A lifter's head swings its pane to the left or right by hand, and this part fixes it at straight ahead, 45° and 90° to each side. The datum is the upright swing axis. A 12 mm spring bolt on the swinging half drops in 62 mm from the axis and reaches 9 mm below that half; the last 1 mm of its tip is bevelled. Below lies a block 40 mm deep and 50 wide, centred on the axis, with a 23 mm seat for a flanged bush. The swinging half runs 9.5 mm above the block, and the bush's 1.5 mm flange needs its share of that. Upright levers begin 25 mm behind the axis. When the head is swung 90° and then tilted down, a 350 kg pane hangs 288 mm to one side of the swing axis and turns it with 990 N·m. It is used outdoors; 120 a year.

The gap leaves 8 mm once the bush's flange is in, so the part is an 8 mm S355 plate. It is laser-cut as a half-round of 76 mm radius and welded to the block. The rear is cut straight, 20 mm behind the axis. That leaves 5 mm to the levers and still 13.5 mm of metal behind the two 90° holes.

The five lock holes are drilled to 13 mm, so the 12 mm bolt drops in without hunting; the price is a little play at the pane. At 62 mm the moment puts 16 kN on the bolt, which stands 7.5 mm deep in the plate, 6.5 mm of that at its full diameter: 16,000 / (12 × 6.5) = 205 N/mm² on the hole, 58% of the yield of S355. The 23 mm centre hole is reamed together with the block after welding, so the bush has one straight seat. The part is zinc-plated with the seat masked.

CAD program (OpenSCAD, mm):

```openscad
// Swing plate.

$fn = 192;

PIVOT_SEAT = 23;
HEAD_BLOCK = [40, 50];
SWING_PLATE_R = 76;
SWING_PLATE_T = 8;
LOCK_R = 62;
LOCK_HOLE = 13;
LOCK_STEP = 45;

eps = 1;

module outline() {
    intersection() {
        circle(r = SWING_PLATE_R);
        translate([-HEAD_BLOCK[0] / 2, -SWING_PLATE_R - eps])
            square([HEAD_BLOCK[0] / 2 + SWING_PLATE_R + eps, 2 * (SWING_PLATE_R + eps)]);
    }
}

module plate() {
    linear_extrude(height = SWING_PLATE_T)
        difference() {
            outline();
            circle(d = PIVOT_SEAT);
            for (a = [-90 : LOCK_STEP : 90])
                rotate(a)
                    translate([LOCK_R, 0])
                        circle(d = LOCK_HOLE);
        }
}

plate();
```
